Design the cover that closes the palm side of a robotic hand. All positions are from a point on the wrist face, midway across it, 2 mm below its top edge and 22 mm above the centre of its cable opening: x toward the fingers, y toward the thumb, z out of the back.

- It meets the upper shells at z -17. Their posts, 5 mm across, end at z -20 at (x, y) (19, 24), (22, -11), (24.5, -25.5) and (31, -29.5), with pilot holes for 2.2 mm tapping screws.
- The frame's underside, z -25.5, has M2.5 threads at (56, -17.5) and (66, -0.8).
- Below that, at x 30 to 49 and y -10 to 14, the frame has a shelf, its underside at z -44.5.
- A screw at (52, 0), up inside the frame, must be reachable with the cover on.
- Screw heads inside reach down to z -46.2 at x 21.
- A battery strap passes below, its top at z -49.5, x 9.5 to 29.5.
- The thumb swings out through the side at x 24 to 66, from y 10 outward.
- The wrist's collar ends at x 9. Beside it, on the little finger's side, the power cable enters through a notch from y -17 outward, which reaches x 20 at z -17 and ends in the cover at z -26.
- Fingers press objects on the palm with up to 60 N.
- 100 a year.

Between the screw heads at z -46.2 and the strap at z -49.5 there are 3.3 mm for wall and clearances. A 1.6 mm wall fits there. Further forward, where objects are pressed on the palm, the floor thickens to 2.4 mm at x 51. From there it slopes up toward the fingers, by about 50° at the steepest, and square to the skin it is only some 1.7 mm thick at x 59. That is enough: 60 N midway between the two posts on the frame, 19.5 mm apart, bends a strip 20 mm wide with 60 × 19.5 / 4 / (20 × 1.7² / 6) = 30 MPa, and printed PA12 bears about 45 MPa. Further back, the posts at (22, -11) and (66, -0.8) are 45 mm apart, and the floor midway is 1.9 mm thick. Alone, such a strip would have 60 × 45 / 4 / (20 × 1.9² / 6) = 56 MPa, which is too much. But the frame's shelf lies less than 3 mm above the floor there. With a modulus of some 1700 MPa, the floor meets it at no more than 6 × 1700 × 1.9 × 3 / 45² = 29 MPa, and the shelf takes the rest.

It is printed in black PA12 powder, since a hundred a year of this shape would not repay a mould. Six posts, 7.6 mm across, rise from the skin: four meet the upper shells' posts, two meet the frame. Each has a 2 mm floor under the screw head and a 5.2 mm well for the driver, so the heads sit well inside the outer skin. A plain 5.2 mm hole at (52, 0) lets a driver through to the frame's screw.

The thumb's opening has 13 mm corner radii, and the skin round it is dished inward to give the thumb room. A wall 1.6 mm thick along x closes the front below the frame. Where it runs aslant, at y -16 to -13, that leaves 0.9 mm square to its face, which PA12 powder still prints.

CAD program (build123d, mm):

```python
"""Palm cover."""

import functools
import math
from bisect import bisect
from itertools import accumulate
from build123d import *

SHELL_WALL = 1.6
SHELL_MID = -10
SHELL_SPLIT = -17
SHELL_ROWS = [(9.3, -25, 27, -47.5, 6.5, 3, 3.4, 2.8, 2.2), (22, -34, 34, -48.5, 8, 2.8, 3.2, 2.8, 1.9),
              (36, -38.5, 39, -49, 8.8, 2.5, 3.1, 2.8, 1.8), (51, -42, 42.5, -48, 9, 2.55, 3.3, 2.6, 1.9),
              (67, -43.5, 44.5, -34, 8.8, 3, 3.6, 3.2, 2.9), (84, -43, 44.7, -31, 8.4, 3.1, 3.6, 4.2, 3)]  # squarer below on the thumb's side, round a circuit board of the index finger's drive
PALM_EDGE = [(65, -55), (67.5, -22), (69.5, -16), (74, -13), (75, 2), (78, 6), (79, 55)]
THUMB_OPENING = ((24, 66), (10, 70), (-70, -7), 13)
DISH_AT, DISH_AXIS, DISH_R, DISH_DEPTH = (45, 35.5, -20), (-0.2, 1, 0), (13, 31), 7  # the shell is dished in round the thumb
DECK_LOW = -25.5
BACK_POSTS = [(19, 24), (22, -11)]
SIDE_POSTS = [(24.5, -25.5), (31, -29.5)]
POST_END = -20
COVER_SCREWS = [(56, -17.5), (66, -0.8)]
DECK_POST = (52, 0)
CUT = Mode.SUBTRACT


def side(y):
    """Sketch plane (x, z) at y; it extrudes toward -y."""
    return Plane.XZ.offset(-y)


def plan(z):
    """Sketch plane (x, y) at z; it extrudes toward +z."""
    return Plane.XY.offset(z)


def closed(corners):
    """A face from corners that are a point, the three points of an arc, or more on a spline, joined by lines."""
    edges = []
    for this, following in zip(corners, corners[1:] + corners[:1]):
        if len(this) > 2:
            edges.append(Edge.make_three_point_arc(*this) if len(this) == 3 else Edge.make_spline(this))
        if (following[0] - this[-1]).length > 1e-6:
            edges.append(Edge.make_line(this[-1], following[0]))
    face = Face(Wire(edges))
    return face if face.normal_at().Z > 0 else -face


def outline(points, radius=0):
    """A polygon; a third number rounds that corner."""
    corners = []
    for before, this, after in zip(points[-1:] + points[:-1], points, points[1:] + points[:1]):
        p, r = Vector(this[:2]), this[2] if len(this) > 2 else radius
        u, v = (Vector(before[:2]) - p).normalized(), (Vector(after[:2]) - p).normalized()
        half = math.radians(u.get_angle(v)) / 2
        corners.append([p + u * (r / math.tan(half)), p + (u + v).normalized() * (r / math.sin(half) - r), p + v * (r / math.tan(half))] if r else [p])
    return closed(corners)


def rectangle(u0, u1, v0, v1, radius=0):
    return outline([(u0, v0), (u1, v0), (u1, v1), (u0, v1)], radius)


def turned(profile, at=(0, 0, 0), axis=(0, 0, 1), mode=Mode.ADD):
    """Revolves a profile of (radius, length) about an axis."""
    revolve(Plane(at, z_dir=axis).location * (Plane.XZ * outline(profile)), Axis(at, axis), mode=mode)


def bore(at, into, d, depth, lead=0):
    """A flat-bottomed hole, with a lead-in chamfer if asked."""
    mouth = [(d / 2 + lead, 0), (d / 2, lead)] if lead else [(d / 2, 0)]
    turned([(0, 0), *mouth, (d / 2, depth), (0, depth)], at, into, CUT)


def section(x, y0, y1, z0, z1, fullness, mid=None):
    """A superellipse across x. The fullness of each quarter (back +y, back -y, underside +y, underside -y) is 2 for an ellipse and more for a squarer shape."""
    y, half, mid, edges = (y0 + y1) / 2, (y1 - y0) / 2, (z0 + z1) / 2 if mid is None else mid, []
    for high, powers in ((z1 - mid, fullness[:2]), (z0 - mid, fullness[2:])):
        turns = [(k * math.pi / 400, 2 / powers[k > 200]) for k in range(401)]
        fine = [(x, y + half * math.copysign(abs(math.cos(t)) ** e, math.cos(t)), mid + high * round(math.sin(t), 12) ** e) for t, e in turns]
        run = [0, *accumulate(map(math.dist, fine, fine[1:]))]
        spots = [(bisect(run, s := run[-1] * k / 12) - 1, s) for k in range(1, 12)]
        between = [Vector(fine[i]) + (Vector(fine[i + 1]) - fine[i]) * ((s - run[i]) / (run[i + 1] - run[i])) for i, s in spots]
        ways = [Vector(0, 0, math.copysign(run[-1] / 12, way * high)) for way in (1, -1)]
        edges.append(Edge.make_spline([Vector(fine[0]), *between, Vector(fine[-1])], ways, parameters=list(range(13)), scale=False))
    return Wire(edges)


def even(rows, count):
    """Rows at even steps, on curves that pass through the given ones and never overshoot them."""
    steps = [math.hypot(b[0] - a[0], max(abs(v - u) for u, v in zip(a[1:], b[1:]))) for a, b in zip(rows, rows[1:])]
    rates = [[(v - u) / h for u, v in zip(a, b)] for a, b, h in zip(rows, rows[1:], steps)]
    slopes = [rates[0], *([2 * p * q / (p + q) if p * q > 0 else 0 for p, q in zip(a, b)] for a, b in zip(rates, rates[1:])), rates[-1]]
    for i in range(count):
        s, k = i * sum(steps) / (count - 1), 0
        while k < len(steps) - 1 and s > steps[k]:
            s, k = s - steps[k], k + 1
        t, h = s / steps[k], steps[k]
        yield [(1 + 2 * t) * (1 - t) ** 2 * a + t * (1 - t) ** 2 * h * p + t * t * (3 - 2 * t) * b + t * t * (t - 1) * h * q
               for a, b, p, q in zip(rows[k], rows[k + 1], slopes[k], slopes[k + 1])]


@functools.cache
def palm_body(wall=0):
    rows = [(x, y0 + wall, y1 - wall, z0 + wall * (1.5 if 45 < x < 75 else 1), z1 - wall, *fullness) for x, y0, y1, z0, z1, *fullness in SHELL_ROWS]
    rows[0], rows[-1] = (rows[0][0] - wall / 5, *rows[0][1:]), (rows[-1][0] + wall / 5, *rows[-1][1:])
    dish = Solid.make_cone(*DISH_R, DISH_DEPTH, Plane(DISH_AT, x_dir=(0, 0, -1), z_dir=DISH_AXIS).offset(-1.1 * wall))
    return Solid.make_loft([section(*row[:5], row[5:], SHELL_MID) for row in even(rows, 16)]) - dish


def beyond(edge, back=0):
    """All that lies ahead of an edge across the palm."""
    return outline([*((x - back, y) for x, y in edge), (100, edge[-1][1]), (100, edge[0][1])], 0.8)


def shell_openings():
    """The thumb's opening, and the notch where the power cable enters."""
    (x0, x1), (y0, y1), (z0, z1), r = THUMB_OPENING
    opening = Solid.make_box(x1 - x0, y1 - y0, z1 - z0, Plane((x0, y0, z0)))
    add(opening.fillet(r, opening.edges()), mode=CUT)
    extrude(side(-17) * outline([(0, 3.2), (11, 3.2), (11.5, 1), (18, -2, 2), (20, -17, 2), (14, -26), (0, -26)]), 30, mode=CUT)


front_wall = Solid.extrude(plan(DECK_LOW - 0.5) * beyond(PALM_EDGE, SHELL_WALL), (0, 0, -30))
with BuildPart() as part:
    add(palm_body())
    add(palm_body(SHELL_WALL) - front_wall, mode=CUT)
    extrude(plan(SHELL_SPLIT) * rectangle(0, 100, -60, 60), 40, mode=CUT)
    extrude(plan(-60) * beyond(PALM_EDGE), 50, mode=CUT)
    shell_openings()
    for places, top, d in ((BACK_POSTS + SIDE_POSTS, POST_END, 2.5), (COVER_SCREWS, DECK_LOW, 2.9)):
        for x, y in places:
            add(Solid.make_cylinder(3.8, 30, Plane((x, y, top - 30))) & palm_body(SHELL_WALL / 2))
        for x, y in places:
            bore((x, y, top), (0, 0, -1), d, 2)
            bore((x, y, top - 2), (0, 0, -1), 5.2, 30)
    bore((*DECK_POST, DECK_LOW), (0, 0, -1), 5.2, 30)  # for the driver, to the screw up inside the frame

result = part.part
```
